- At each end of a curved conveyor, flat hooks from the next module drop over a round bar 10 mm in diameter. This part is that bar.
- Datum: the end face, which passes through the curve's centre. The bar runs parallel to it, 50 mm away.
- It fits between two upright webs curved about that centre, with facing surfaces at radii 800 and 1302 mm.
- An 8 mm rod runs through its whole length and clamps the webs against its ends with 2.5 kN.
- Two strip feet stand on it about a third of the way from each end, pressing with an estimated 50 N each at worst, as the axles above share the load.
- It must not turn or rattle. Dry halls; 600 a year.

The hooks fix the outside at 10 mm and the rod needs a hole of just over 8 mm. S235 precision tube of 10 × 0.9 mm gives both, with a bore of 8.2 mm.

Being 50 mm off the radial line, the bar meets the webs at a slant: asin(50/800) = 3.6° and asin(50/1302) = 2.2°. Square ends would touch at one point. Both ends are therefore mitred to these angles, in one clamping so that the mitres stay in line with each other. They bear all round and keep the tube from turning. The length on the axis is √(1302² - 50²) - √(800² - 50²) = 502.6 mm.

Clamping puts 2500/25.7 = 97 MPa in the wall. The feet add at most 50 × 167 × 5/470 = 89 MPa, with the rod sharing the bending. The sum stays below the 235 MPa yield. The tube is zinc plated after sawing.

The part in CadQuery (millimetres):

```python
"""Coupling bar. Its mitres lie on the inner web at z = 0 and on the outer web; X points into the bed."""

from math import asin, sqrt, tan
import cadquery as cq

INNER_R = 800
CLEAR_WIDTH = 502  # installation length of the rollers of a 500 track
OUTER_R = INNER_R + CLEAR_WIDTH
SPACER_D = 10  # drawn precision tube to EN 10305-2
SPACER_WALL = 0.9
SPACER_BORE = SPACER_D - 2 * SPACER_WALL
BAR_SETBACK = 50
BAR_L = sqrt(OUTER_R**2 - BAR_SETBACK**2) - sqrt(INNER_R**2 - BAR_SETBACK**2)


def slant(radius):
    """From the end face to where a web or strip of that radius meets the coupling bar; it lies so far off square to the bar."""
    return asin(BAR_SETBACK / radius)


def ring(outside, bore, width):
    return cq.Workplane("XY").circle(outside / 2).circle(bore / 2).extrude(width)


inner_rise = SPACER_D * tan(slant(INNER_R))
outer_rise = SPACER_D * tan(slant(OUTER_R))

# side view between the two mitres, wider than the tube
mitred = (
    cq.Workplane("XZ")
    .polyline(
        [
            (-SPACER_D, inner_rise),
            (SPACER_D, -inner_rise),
            (SPACER_D, BAR_L - outer_rise),
            (-SPACER_D, BAR_L + outer_rise),
        ]
    )
    .close()
    .extrude(SPACER_D, both=True)
)

bar = (
    ring(SPACER_D, SPACER_BORE, BAR_L + 2 * SPACER_D)
    .translate((0, 0, -SPACER_D))
    .intersect(mitred)
)

result = bar
```
